Every painting robot must carry its type, serial number, ratings and explosion-protection marking: eight lines of 3 mm lettering that stay legible under solvent wiping for the life of the machine. The place for them is a painted cast-iron flank, in a field 68 mm long and 60 mm high that is flat except for its front 10 mm, which curves back by up to 0.4 mm; the wall behind holds purge air and may not be pierced. It carries no load, and 400 are needed a year.

Eight lines of 3 mm with 2 mm between them take 8 × 3 + 7 × 2 = 38 mm. A height of 46 mm leaves 4 mm of margin above and below. The length is 60 mm, which leaves 4 mm at each end of the field.

The plate is brass sheet, which does not rust and which solvent does not attack, as it would a printed film. It is laser-cut, since a plain outline at this volume needs no punch. The eight lines are engraved before it is bonded on, since solvent would take off printed ones. They are 0.2 mm deep, which leaves 0.6 mm of brass under them. The serial number differs on every plate, so the program draws the blank that all of them share.

It has no holes, because the wall may not be pierced; it is bonded on. At 0.8 mm it stays flat across the start of the curve, and the adhesive fills the small gap there. The corners have a 2 mm radius, so that they do not catch a wiping cloth.

The plate is earthed to the casting. On paint and adhesive alone it would be insulated, and wiping could charge it. Over 0.2 mm of paint and adhesive, of permittivity 3, its 27.6 cm² would have about 370 pF; at 2 kV that stores 0.7 mJ, and 0.2 mJ can light solvent vapour. So a spot 15 mm across under its middle is ground bare of paint just before the plate is bonded on, and filled with electrically conductive epoxy; the ordinary adhesive all round keeps solvent from it. Once both have set, the resistance from plate to casting is measured on every robot, and must be less than 1 MΩ.

CAD program (FreeCAD, mm):

```python
"""Type plate."""

import FreeCAD as App
import Part
from FreeCAD import Vector

PLATE_SIZE = (60, 46, 0.8)

long, high, t = PLATE_SIZE

# The eight lines are engraved 0.2 deep in the face at z = t. The back is bonded on, with conductive epoxy on bare iron in a spot 15 across at its middle.
plate = Part.makeBox(long, high, t, Vector(-long / 2, -high / 2, 0))
upright = [e for e in plate.Edges if abs(e.Vertexes[0].Z - e.Vertexes[-1].Z) > t / 2]
result = plate.makeFillet(2, upright)
Part.show(result)
```
